Most of a crawler's power and signal cables meet in one sealed box on its bridge. Datum: centre of the mounting face; x to the right, y forward, z up.

- Mounting: M5 screws from below at x ±94.5, y -30 and 103.
- Flat lid, 200 (x) x 220 mm, with four M4 screws at x ±94, y ±104.
- Circuit board, 172 x 130 mm, on M3 standoffs at x ±53, y ±60.
- Braking resistor, cooled by the box: M3 at x -78 and -12, y 84.
- Connectors, all at z 34. Rear: 5/8-18 at x ±64, 7/16-20 at x 0 and ±29. Each side: 7/16-20 at y -60, 5/8-18 at y 40. Front: 7/16-20 at x -62 and 60, 5/8-18 at x -10.
- 100 m of sea water, 1 MPa.
- Twelve a year.

Twelve threaded ports and a pressure of 1 MPa call for thick walls without seams, and twelve boxes a year pay for no casting tool. So the box is milled from solid 6061-T6 and anodised.

It is 200 x 220 x 60 mm with 10 mm walls, which give the connectors their thread and hold the lid's seal groove. The pocket's corners have a 16 mm radius, so a stout cutter can reach 52 mm down.

The floor spans 180 x 200 mm. With clamped edges, 0.35 x 1 x 180² / 8² gives about 180 MPa, against a yield of 240. At 6 mm it would pass 300.

The M3 holes for board and resistor have only 5 mm of thread and end blind, with about 2 mm of floor left, and the resistor's heat goes through the floor. The mounting threads run up inside the walls, also blind, so no screw crosses the seal. The lid's screws stand in the corners, outside the O-ring.

The model, in CadQuery:

```python
"""Junction box."""

import math
import cadquery as cq

UNF_5_8, UNF_7_16 = 15.875, 11.11  # bulkhead threads 5/8-18 and 7/16-20
THREAD_PITCH = {3: 0.5, 4: 0.7, 5: 0.8}
TAP_RUNOUT = 2  # pitches of drilled hole under a blind thread


def tap_drill(d):
    return round(d - THREAD_PITCH[d] + 0.01, 1)


def corners(x, y):
    return [(-x, -y), (x, -y), (x, y), (-x, y)]


def pair(x, y=0):
    return [(-x, y), (x, y)]


def top(z):
    return cq.Plane((0, 0, z), (1, 0, 0), (0, 0, 1))


def under(z=0):
    return cq.Plane((0, 0, z), (1, 0, 0), (0, 0, -1))


def wall(x, y, z, facing):
    """An upright face through a point, looking along an angle counted from +x towards +y; its own y is up."""
    a = math.radians(facing)
    return cq.Plane((x, y, z), (-math.sin(a), math.cos(a), 0), (math.cos(a), math.sin(a), 0))


CENTRE = [(0, 0)]
GROOVE_W = 3.3
GROOVE_DEPTH = 1.95
LENGTH, WIDTH, DEPTH = 200, 220, 60
WALL, FLOOR, CORNER, INSET = 10, 8, 16, 6
HOUSING_EDGE_R = 4
GROOVE_OUT = 3.5
JUNCTION_PORT_Z = 34
JUNCTION_FEET = pair(94.5, -30) + pair(94.5, 103)
BOARD_SCREWS = corners(53, 60)
CONNECTORS = {"Power": UNF_5_8, "Charge": UNF_5_8, "Twin battery": UNF_5_8, "Key": UNF_7_16, "Micro": UNF_7_16, "Computer": UNF_7_16}
EAR_L = 10
BRAKE_RESISTOR_L = 56
BRAKE_RESISTOR_AT = (-45, 84)


def ears(length, x=0, y=0):
    return [(x + side * (length + EAR_L) / 2, y) for side in (-1, 1)]


LID_SCREWS = corners(LENGTH / 2 - INSET, WIDTH / 2 - INSET)
JUNCTION_SOCKETS = {  # connector, x, y, facing
    "left battery": ("Twin battery", -64, -WIDTH / 2, -90), "gyro": ("Micro", -29, -WIDTH / 2, -90), "heading": ("Micro", 0, -WIDTH / 2, -90),
    "depth": ("Micro", 29, -WIDTH / 2, -90), "right battery": ("Twin battery", 64, -WIDTH / 2, -90),
    "computer": ("Computer", -LENGTH / 2, -60, 180), "left drive": ("Power", -LENGTH / 2, 40, 180),
    "receiver": ("Micro", LENGTH / 2, -60, 0), "right drive": ("Power", LENGTH / 2, 40, 0),
    "enable": ("Key", -62, WIDTH / 2, 90), "charge": ("Charge", -10, WIDTH / 2, 90)}


def drill(body, face, spots, d, depth):
    return body.copyWorkplane(cq.Workplane(face)).pushPoints(spots).hole(d, depth)


def tapped(body, face, spots, d, depth):
    body = drill(body, face, spots, d, depth)
    return drill(body, face, spots, tap_drill(d), depth + TAP_RUNOUT * THREAD_PITCH[d])


def rounded_block(face, length, width, height, radius):
    return cq.Workplane(face).rect(length, width).extrude(height).edges("|Z").fillet(radius)


def lid_groove(face, line, width=GROOVE_W, depth=GROOVE_DEPTH):
    length, breadth, radius = line
    outer = rounded_block(face, length + width, breadth + width, -depth, radius + width / 2)
    inner = rounded_block(face, length - width, breadth - width, -depth, radius - width / 2)
    return outer.cut(inner)


SEAL_LINE = (LENGTH - 2 * (WALL - GROOVE_OUT), WIDTH - 2 * (WALL - GROOVE_OUT), CORNER + GROOVE_OUT)

outline = rounded_block(top(0), LENGTH, WIDTH, DEPTH, HOUSING_EDGE_R)
pocket = rounded_block(top(FLOOR), LENGTH - 2 * WALL, WIDTH - 2 * WALL, DEPTH, CORNER)
box = outline.cut(pocket).cut(lid_groove(top(DEPTH), SEAL_LINE))

box = tapped(box, top(DEPTH), LID_SCREWS, 4, 12)
box = tapped(box, top(FLOOR), BOARD_SCREWS, 3, 5)
box = tapped(box, under(), [(x, -y) for x, y in JUNCTION_FEET], 5, 13)
box = tapped(box, top(FLOOR), ears(BRAKE_RESISTOR_L, *BRAKE_RESISTOR_AT), 3, 5)

box = drill(box, wall(60, WIDTH / 2, JUNCTION_PORT_Z, 90), CENTRE, UNF_7_16, WALL)
for kind, x, y, facing in JUNCTION_SOCKETS.values():
    box = drill(box, wall(x, y, JUNCTION_PORT_Z, facing), CENTRE, CONNECTORS[kind], WALL)

result = box
```
